- On a rail cart with a scissor lift, this piece continues the line of a roller track along the top of a sill. Rollers are lowered onto it during assembly and then pushed into the track.
- Datum: the sill's outer top edge. The sill is 80 mm wide.
- The track's floor is 10 mm above the sill and reaches 50 mm inboard.
- Roller and axle come down from above, between 13.5 and 51.5 mm inboard. That way must stay open.
- A lift arm passes 75 mm inboard and needs a 25 mm finger gap.
- Outboard, a 10 mm deck strip ends in the datum's vertical plane. Its underside is 50 mm above the sill, and its edge needs support.
- Length available between track and end strip: 1,280 mm.
- Load: 1 kN from a roller, or from a fitter on the deck strip.
- 30 needed a year.

Three needs meet in one section: a floor for the roller, a wall for the deck strip and an open top. An angle gives all three; a channel's upper flange would block the roller on its way down.

I choose 100 x 50 x 10 angle in S355, sawn to 1,280 mm. The 50 mm leg lies on the sill. Its 10 mm thickness puts its top level with the track's floor, so the roller passes without a step, and its edge stops 25 mm from the arm. The 100 mm leg stands at the outer edge. It is 10 mm thick, which leaves 3.5 mm beside the roller's axle.

The deck strip is welded to that upright leg, which rises 40 mm above the strip's top. Loads of 1 kN are small for 10 mm steel standing directly on a sill. No holes are needed.

The part in FreeCAD (millimetres):

```python
"""Far base rail. Y points up and Z inboard; the origin lies on the sill's outer top edge, at the middle of the rail's length."""

import FreeCAD as App
import Part
from FreeCAD import Vector


def angle(w, h, wall):
    return {"w": w, "h": h, "wall": wall}


def flat(w, h):
    return {"w": w, "h": h}


END_X = 975  # backs of the end beams
END_STRIP = flat(20, 10)
BASE_RAIL = angle(100, 50, 10)
TRACK_END, TRACK_MOUTH = END_X - END_STRIP["w"], -325  # the rollers drop in at the mouth


def profile(section):
    """A stock section, about the X axis: w along Y, h along Z."""
    w, h, wall = section["w"], section["h"], section["wall"]
    points = [(0, 0), (w, 0), (w, wall), (wall, wall), (wall, h), (0, h), (0, 0)]
    return Part.Face(Part.makePolygon([Vector(0, y, z) for y, z in points]))


length = TRACK_END - TRACK_MOUTH
result = profile(BASE_RAIL).translated(Vector(-length / 2, 0, 0)).extrude(Vector(length, 0, 0))
Part.show(result)
```
